Each rotor of a small quadcopter has two blades that swing freely on pivots, held between a lower and an upper bar. This is the upper bar. Heights are from the top of the lower bar.

- Pivots lie 7.5 mm either side of the rotor's axis.
- Blade eyes are 7.0 mm across and 2.2 mm high, with a 3.4 mm hole. They must stay free to turn.
- The lower bar is 7.4 mm wide and 1.1 mm thick. It has a 1.6 mm clearance hole at each pivot, and a central post of 5.2 mm that rises to 2.4 mm.
- Screws available: thread-forming, 1.4 × 4 mm.
- At 7,000 rpm each blade pulls outward with 19 N; it lifts with 0.55 N.
- Owners take the hub apart to change blades.
- 400,000 a year.

The blades must be held firmly without being clamped, so the pivots belong to this bar. Two posts of 3.2 mm reach down 2.4 mm and stand on the lower bar. The screws pull the bars against the posts and not against the blades, and each 2.2 mm eye keeps 0.2 mm of play.

It is one ABS moulding, gated at the end of the bar. Each post has a 1.1 mm pilot hole, 3.4 mm deep; the screw reaches 2.9 mm into it past the lower bar.

The pull of 19 N over the post's 7.1 mm² is 2.7 MPa in shear. Even if the post stood alone, bending at its foot would be 19 × 1.2 / 3.17 = 7 MPa, which ABS carries easily.

The bar is 23.2 mm long, 7.4 wide and 2.1 thick, with its top edge rounded by 0.4 mm. Eight pockets, 0.5 mm deep, leave a pattern of ribs on top.

CAD program (CadQuery, mm):

```python
"""Hub top, the right way up; the top of the lower bar lies at z = 14."""

import cadquery as cq

SMALL_PILOT = 1.1
PIVOT = 7.5
BAR_W = 7.4
BAR_GAP = 14.0
BAR_HIGH = 16.4
HUB_TOP = 18.5
POST_D = 3.2

hub = (
    cq.Workplane("XY", origin=(0, 0, BAR_HIGH))
    .slot2D(2 * PIVOT + 0.8 + BAR_W, BAR_W)
    .extrude(HUB_TOP - BAR_HIGH)
    .faces(">Z")
    .edges()
    .fillet(0.4)
)

# eight pockets between the ribs
top = cq.Workplane("XY", origin=(0, 0, HUB_TOP))
pockets = (
    top.slot2D(2 * PIVOT + 0.8 + BAR_W - 2.1, BAR_W - 2.1)
    .extrude(-0.5)
    .cut(top.rect(3 * PIVOT, 1.1).extrude(-0.5))
    .cut(top.circle(2.1).extrude(-0.5))
    .cut(top.rarray(12.6 / 2, 1, 3, 1).rect(0.9, BAR_W).extrude(-0.5))
)
hub = hub.cut(pockets)

pivots = cq.Workplane("XY", origin=(0, 0, BAR_GAP)).pushPoints([(PIVOT, 0), (-PIVOT, 0)])
hub = hub.union(pivots.circle(POST_D / 2).extrude(BAR_HIGH - BAR_GAP))
hub = hub.cut(pivots.circle(SMALL_PILOT / 2).extrude(BAR_HIGH + 1 - BAR_GAP))

result = hub
```
